This housing closes one end of a twin piston vacuum pump's motor and carries a crank and cylinder. x runs from the motor's middle along the shaft; z is up from the shaft.
- Motor shell: 126.88 mm diameter, ends at x 29. Four M5 bolts on a 58.5 mm radius, at 45°, screw in here.
- Main bearing: 40 x 12 mm, outer face at x 66. The motor's air gap is 0.35 mm.
- Crank: x 70 to 99, sweeps a 59 mm radius. Keys reach its two screws from the rear, at x 77, z -39 and at x 92.5, z 0. Fan: 116 mm diameter, x 104 to 119. A 136 mm guard closes the end at x 132; two 2.9 mm screws hold it through the barrel's sides at x 127.5, z 0.
- Cylinder: axis x 77, 108 mm square base at z 90, M5 screws at ±32 x ±48 mm, 4 mm dowel at the rear, y 48. Piston pull 490 N.
- The rod's 76 mm eye enters from above.
- M6 mounts: x 111.5, y ±44.5, z -70.
- Lead bush 12.7 x 11.4 mm; M4 earth screw.
- Fan air must reach the windings.
- 10,000 a year, plus 10,000 for the other end, which needs no leads. Dies take four slides.

Barrel, tower, bearing wall and feet in one piece, 20,000 times a year, call for die-cast A380. The die parts on the upright plane through the shaft. Four slides form the motor side, the crank side, the tower and the sole. The same casting serves both ends; only the machining differs. Here the tie bolt holes are tapped, and the earth hole and the bush's flat seat are added.

The barrel is 3 mm thick at its mouth, the tower and bearing wall about 3.5 mm. The bearing seat and the 127 mm spigot, 5 mm deep, both open toward the motor, so one set-up bores them and keeps the 0.35 mm air gap even.

Four 22 mm vents in the bearing wall pass fan air to the windings, and five slots under the barrel let it out. Windows in the tower and slots in the barrel's sides release the rest. The tower is at least 83 mm wide inside, so the 76 mm eye passes. Holes of about 10 mm in the barrel admit keys to the crank's screws.

CAD program (build123d, mm):

```python
"""Right crankcase."""

from functools import cache
from math import cos, radians, sin, tan
from build123d import *

DRAFT, CORE_DRAFT, STOCK = 1, 2, 0.4
AXIS_Z = 70
BARREL_R, BARREL_WALL = 68, 3
CASE_IN, CASE_OUT = 24, 132
CYLINDER_X = 77
TOWER, TOWER_WALL = 92, 3.5
DECK, DECK_Z, DECK_EDGE, DECK_BEVEL = 107, 90, 9, 3.5
NUB_W, NUB_H, NUB_OUT = 10, 6, 3  # on the deck's inner edge
WINDOW_L, WINDOW_H, WINDOW_Z = 53, 17, 67.5
RIB_PITCH, RIB_T = 14.5, 2.8
SLOT_X, SLOT_Z, SLOT_L, SLOT_W = 71, 27, 32, 6.5
KEY_HOLE, KEY_HOLE_Z = 10, -39
PAD_X, PAD = 111.5, 21
MOUNT_X, MOUNT_Y, MOUNT_HOLE = 223, 89, 6
FOOT_W, FOOT_RIB, FOOT_T, FOOT_BOSS, FOOT_BOSS_H = 28, 3, 5, 18, 7
SADDLE_W, SADDLE_R, SADDLE_DROP = 37, 67.6, 1.9
GUARD_SCREW_X = 127.5
BUSH_X, BUSH_ANGLE, BUSH_SEAT_R, BUSH_SEAT_D = 51, 17, 64, 17
BUSH_HOLE = 12.7
BUSH_FLATS = 11.4
WALL_IN, WALL_OUT = 63, 66.5  # bearing wall
HUB_X, HUB_D, SEAT_X, LIP_X, LIP_D = 51, 48, 66, 68.5, 33
VENT_R, VENT_D = 41, 22
OUTLETS, OUTLET_X, OUTLET_L, OUTLET_W, OUTLET_PITCH = 5, 45, 26, 6, 10  # under the end turns
LEAD_IN = 0.5  # on the bearing seats
SPIGOT, SHOULDER_R = 5, 62.5  # the shell butts on a shoulder all round
TIE_R, TIE_BOSS_X, BOSS_D = 58.5, 53, 10.5
EARTH_Y, EARTH_Z, EARTH_X = -29, -29, 58
MAIN_D = 40
SHELL_D = 127
SET_SCREW_X = 92.5
CORNER = 3
SCREW_X, SCREW_Y = 32, 48
DOWEL_D = 4
DOWEL_IN = 8
DOWEL_Y = SCREW_Y
DOWEL_FIT = 0.02
HEAD_SCREWS = [(i * SCREW_X, j * SCREW_Y) for j in (-1, 1) for i in (-1, 1)]
TIE_BOLTS = [(TIE_R * cos(radians(a)), TIE_R * sin(radians(a))) for a in range(45, 360, 90)]
BUSH_SEAT = Pos(BUSH_X, 0, 0) * Rot(90 + BUSH_ANGLE, 0, 0) * Pos(0, 0, BUSH_SEAT_R)
UP = (Align.CENTER, Align.CENTER, Align.MIN)
CUT = Mode.SUBTRACT


def lean(length, angle=DRAFT):
    return length * tan(radians(angle))


def facing(origin, way):
    """A plane that looks along a main axis; its x is the piece's x, or y if it looks along x."""
    return Plane(origin, x_dir=(0, 1, 0) if way[0] else (1, 0, 0), z_dir=way)


def pins(places, way, d, length, mode=Mode.ADD, draft=CORE_DRAFT):
    """Drafted bosses or cored holes, which narrow along way."""
    with Locations(*[facing(p, way) for p in places]):
        Cone(d / 2, d / 2 - lean(length, draft), length, align=UP, mode=mode)


def drill(places, way, d, depth):
    with Locations(*[facing(p, way) for p in places]):
        Cylinder(d / 2, depth, align=UP, mode=CUT)


def turned(*outline):
    """A solid of revolution about z from (radius, z) corners."""
    with BuildPart() as body:
        with BuildSketch(Plane.XZ):
            Polygon(*outline, align=None)
        revolve(axis=Axis.Z)
    return body.part


def tower_body(levels):
    """A square body over the cylinder's axis through (z, size, corner radius); its ends are drafted from y = 0."""
    with BuildPart() as body:
        for z, size, corner in levels:
            h = size / 2
            with BuildSketch(Plane((CYLINDER_X, 0, z))) as plan:
                Polygon((h + lean(h), 0), (h, h), (-h, h), (-h - lean(h), 0), (-h, -h), (h, -h), align=None)
                fillet(plan.vertices().filter_by(lambda v: abs(v.Y) > 1), corner)
        loft(ruled=True)
    return body.part


@cache
def motor_room():
    """The hollow on the motor's side of the bearing wall."""
    mouth, step, seat, floor = SHELL_D / 2 - STOCK, CASE_IN + SPIGOT - STOCK, MAIN_D / 2 - STOCK, SEAT_X - STOCK
    with BuildPart() as room:
        add(turned((0, CASE_IN), (mouth, CASE_IN), (mouth - lean(step - CASE_IN), step), (SHOULDER_R, step), (SHOULDER_R - lean(WALL_IN - step), WALL_IN),
                   (HUB_D / 2 + 0.5, WALL_IN), (HUB_D / 2, HUB_X), (seat, HUB_X), (seat - lean(floor - HUB_X), floor),
                   (LIP_D / 2 + 0.1, floor), (LIP_D / 2, LIP_X), (0, LIP_X)), rotation=(0, 90, 0))
        fillet(room.edges().filter_by(GeomType.CIRCLE).filter_by_position(Axis.X, WALL_IN - 0.1, WALL_IN + 0.1), 1.5)
        with BuildSketch(facing((WALL_IN, 0, 0), (-1, 0, 0))):  # bosses of the tie bolts
            with PolarLocations(TIE_R + BOSS_D / 2, 4, 45):
                SlotOverall(2 * BOSS_D, BOSS_D)
        extrude(amount=WALL_IN - TIE_BOSS_X, taper=DRAFT, mode=CUT)
        pins([(WALL_IN, EARTH_Y, EARTH_Z)], (-1, 0, 0), BOSS_D, WALL_IN - EARTH_X, CUT)
    return room.part


@cache
def crank_room():
    """The hollow for crank and fan, with the vents and bolt holes through the bearing wall."""
    mouth = BARREL_R - BARREL_WALL
    with BuildPart() as room:
        add(turned((0, LIP_X), (HUB_D / 2 - 2, LIP_X), (HUB_D / 2, WALL_OUT), (mouth - lean(CASE_OUT - WALL_OUT), WALL_OUT), (mouth, CASE_OUT), (0, CASE_OUT)), rotation=(0, 90, 0))
        fillet(room.edges().filter_by(GeomType.CIRCLE).group_by(Axis.X)[0], 1)
        pins([(WALL_OUT, p.position.X, p.position.Y) for p in PolarLocations(VENT_R, 4)], (-1, 0, 0), VENT_D, WALL_OUT - WALL_IN, draft=5)
        pins([(WALL_OUT, y, z) for y, z in TIE_BOLTS], (-1, 0, 0), 3.8, WALL_OUT - TIE_BOSS_X)
    return room.part


@cache
def tower_room():
    """The hollow that the rod works in, open to the crank room."""
    low, high = TOWER - 2 * TOWER_WALL, DECK - 2 * TOWER_WALL
    with BuildPart() as room:
        add(tower_body([(40, low - 2, 3), (DECK_Z - DECK_EDGE - 1, low, 3), (DECK_Z - DECK_EDGE + 2, high - 1, 2), (DECK_Z + STOCK, high, 2)]))
        add(turned((0, CASE_IN), (BARREL_R, CASE_IN), (BARREL_R, WALL_OUT + 2), (0, WALL_OUT + 5)), rotation=(0, 90, 0), mode=CUT)
        pins([(CYLINDER_X + x, y, DECK_Z - DECK_EDGE - 2) for x, y in HEAD_SCREWS + [(0, -DOWEL_Y), (0, DOWEL_Y)]], (0, 0, 1), BOSS_D, DECK_EDGE + 3, CUT)
        pins([(CYLINDER_X + x, y, DECK_Z + STOCK) for x, y in HEAD_SCREWS], (0, 0, -1), 3.8, 10)
        pins([(CYLINDER_X, s * DOWEL_Y, DECK_Z + STOCK) for s in (-1, 1)], (0, 0, -1), DOWEL_D - 0.8, DOWEL_IN)
    return room.part


def sole_cores():
    """Two pockets that thin the foot, and the slots by which the fan's air leaves the motor."""
    spread = 2 * lean(20, CORE_DRAFT)
    with BuildPart() as cores:
        with BuildSketch(Plane((MOUNT_X / 2, 0, -AXIS_Z - 20))):
            with GridLocations(0, 54, 1, 2):
                RectangleRounded(20, 21, 4)
        extrude(amount=23, taper=4)
        with BuildSketch(Plane((OUTLET_X, 0, -AXIS_Z - 20))):
            with GridLocations(0, OUTLET_PITCH, 1, OUTLETS):
                SlotOverall(OUTLET_L + spread, OUTLET_W + spread)
        extrude(amount=34, taper=CORE_DRAFT)
    return cores.part


def foot():
    """A sole with two bolt bosses between two ribs; the sole has stock and draft below."""
    x, floor, toe, boss = MOUNT_X / 2, -AXIS_Z, MOUNT_Y / 2 + 1.5, arch(FOOT_BOSS, MOUNT_Y / 2)
    with BuildPart() as half:
        with BuildSketch(Plane.YZ.offset(x)):
            Polygon((0, floor - 2), (toe - 0.6, floor - 2), (toe + 12, floor + 38), (0, floor + 38), align=None)
        extrude(amount=FOOT_W, both=True)
        with BuildSketch(facing((x, 0, floor), (0, 1, 0))):
            Rectangle(FOOT_W + 2 * lean(toe), 100)
        extrude(amount=BARREL_R, taper=DRAFT, mode=Mode.INTERSECT)
        with BuildSketch(facing((x, 60, floor + FOOT_T + 20), (0, -1, 0))):
            RectangleRounded(FOOT_W - 2 * FOOT_RIB + 1, 41, 1.5)
        extrude(amount=28, taper=DRAFT, mode=CUT)
        with BuildSketch(Plane((x, 0, floor + FOOT_BOSS_H + lean(MOUNT_Y / 2))).rotated((-DRAFT, 0, 0))):
            add(boss)
        extrude(amount=-FOOT_BOSS_H - 3)
        split(bisect_by=Plane((x, toe, floor - STOCK), z_dir=(0, -lean(1), 1)))
        with BuildPart():  # a saddle thickens the barrel and fades out toward its middle height
            with BuildSketch(facing((x, 0, floor), (0, 1, 0))):
                Rectangle(SADDLE_W + 2 * lean(BARREL_R), 2 * AXIS_Z)
            extrude(amount=BARREL_R, taper=DRAFT)
            with Locations((x, 0, -SADDLE_DROP)):
                Cylinder(SADDLE_R, 2 * SADDLE_W, rotation=(0, 90, 0), mode=Mode.INTERSECT)
        mirror(about=Plane.XZ)
    return half.part


@cache
def crankcase_casting():
    """One casting serves both ends; the die parts at y = 0 and four slides form the rooms."""
    under = DECK_Z - DECK_EDGE - DECK_BEVEL
    with BuildPart() as case:
        with Locations(Plane.YZ.offset(CASE_IN)):
            Cylinder(BARREL_R, CASE_OUT - CASE_IN, rotation=(0, 0, -90), align=UP)
        with BuildPart():
            add(tower_body([(under - 1, DECK - 2 * DECK_BEVEL - 2, CORNER), (DECK_Z - DECK_EDGE, DECK, CORNER), (DECK_Z + STOCK, DECK, CORNER)]))
            for s in (-1, 1):
                split(bisect_by=Plane((0, s * TOWER / 2, under), z_dir=(0, -s * lean(1), 1)))
        with BuildPart():
            add(tower_body([(40, TOWER, 2), (under + 1, TOWER, 2)]))
            drill([(CYLINDER_X + x, y, under + 1) for x, y in HEAD_SCREWS], (0, 0, -1), 5.5, 40)  # flutes under the head screws
            for s in (-1, 1):
                with BuildSketch(facing((CYLINDER_X, s * TOWER / 2, WINDOW_Z), (0, -s, 0))):
                    SlotOverall(WINDOW_L, WINDOW_H)
                extrude(amount=2 * TOWER_WALL, taper=CORE_DRAFT, mode=CUT)
                with BuildSketch(facing((CYLINDER_X, s * (TOWER / 2 - 5), under - 17), (0, s, 0))):
                    with GridLocations(RIB_PITCH, 0, 3, 1):
                        Rectangle(RIB_T, 38)
                extrude(amount=9.5, taper=CORE_DRAFT)
            pins([(CYLINDER_X + x, TOWER / 2, WINDOW_Z) for x in (-39, 39)], (0, 1, 0), 8, 0.4)  # ejector pads
        for s in (-1, 1):
            with BuildSketch(facing((CYLINDER_X - DECK / 2, 0, DECK_Z - NUB_H / 2), (0, s, 0))):
                Rectangle(2 * NUB_OUT, NUB_H - STOCK)
            extrude(amount=NUB_W / 2, taper=CORE_DRAFT)
        add(foot())
        with BuildPart():  # raised pad for the date stamp
            with BuildSketch(facing((PAD_X, 2 - BARREL_R, 0), (0, -1, 0))):
                Rectangle(PAD, PAD)
            extrude(amount=3, taper=5)
            Cylinder(BARREL_R + 0.4, 2 * CASE_OUT, rotation=(0, 90, 0), mode=Mode.INTERSECT)
        for s in (-1, 1):
            with BuildSketch(facing((SLOT_X, s * BARREL_R, SLOT_Z), (0, -s, 0))):
                SlotOverall(SLOT_L, SLOT_W, rotation=90)
            extrude(amount=21.5, taper=DRAFT, mode=CUT)
            pins([(CYLINDER_X, s * 60, KEY_HOLE_Z)], (0, -s, 0), KEY_HOLE + 0.4, 16, CUT, DRAFT)  # for the key of the rod's clamp screw
            pins([(GUARD_SCREW_X, s * (BARREL_R + 0.5), 0)], (0, -s, 0), 3.4, 5, CUT)
        pins([(SET_SCREW_X, BARREL_R + 0.5, 0)], (0, -1, 0), KEY_HOLE + 0.4, 6, CUT)  # for the key of the set screw
        pins([(SET_SCREW_X, BARREL_R + 0.5, 0)], (0, -1, 0), 15, 1.1, CUT, 10)
        for room in (motor_room(), crank_room(), tower_room(), sole_cores()):
            add(room, mode=CUT)
    return case.part


def machined_crankcase(tie_hole, rear):
    with BuildPart() as case:
        add(crankcase_casting())
        split(bisect_by=Plane.XY.offset(DECK_Z), keep=Keep.BOTTOM)
        split(bisect_by=Plane.XY.offset(-AXIS_Z))
        drill([(CASE_IN, 0, 0)], (1, 0, 0), SHELL_D, SPIGOT)
        with Locations(facing((HUB_X, 0, 0), (-1, 0, 0))):
            CounterSinkHole(MAIN_D / 2, MAIN_D / 2 + LEAD_IN, SEAT_X - HUB_X, 90)
        drill([(CYLINDER_X, rear * DOWEL_Y, DECK_Z)], (0, 0, -1), DOWEL_D - DOWEL_FIT, DOWEL_IN)
        drill([(CYLINDER_X, rear * DOWEL_Y, DECK_Z)], (0, 0, -1), DOWEL_D - 0.2, DOWEL_IN + 0.6)
        drill([(TIE_BOSS_X, y, z) for y, z in TIE_BOLTS], (1, 0, 0), tie_hole, WALL_OUT - TIE_BOSS_X)
        drill([(CYLINDER_X + x, y, DECK_Z) for x, y in HEAD_SCREWS], (0, 0, -1), 5, 15)
        drill([(MOUNT_X / 2, s * MOUNT_Y / 2, -AXIS_Z) for s in (-1, 1)], (0, 0, 1), MOUNT_HOLE, FOOT_BOSS_H + 1)
    return case.part


def arch(width, height):
    """A round-topped boss that stands on y = 0, with its centre at that height."""
    with BuildSketch() as face:
        with BuildLine():
            x, y = width / 2 * cos(radians(CORE_DRAFT)), height + width / 2 * sin(radians(CORE_DRAFT))
            Polyline((-x, y), (-x - lean(y, CORE_DRAFT), 0), (x + lean(y, CORE_DRAFT), 0), (x, y))
            ThreePointArc((x, y), (0, height + width / 2), (-x, y))
        make_face()
    return face.sketch


with BuildPart() as case:
    add(machined_crankcase(5, 1))
    drill([(EARTH_X, EARTH_Y, EARTH_Z)], (1, 0, 0), 4, WALL_OUT - EARTH_X)
    with Locations(BUSH_SEAT):
        Cylinder(BUSH_SEAT_D / 2, 5, align=UP, mode=CUT)
    with BuildSketch(Plane(BUSH_SEAT)):
        Circle(BUSH_HOLE / 2)
        Rectangle(BUSH_HOLE, BUSH_FLATS, mode=Mode.INTERSECT)
    extrude(amount=-5, mode=CUT)

result = case.part
```
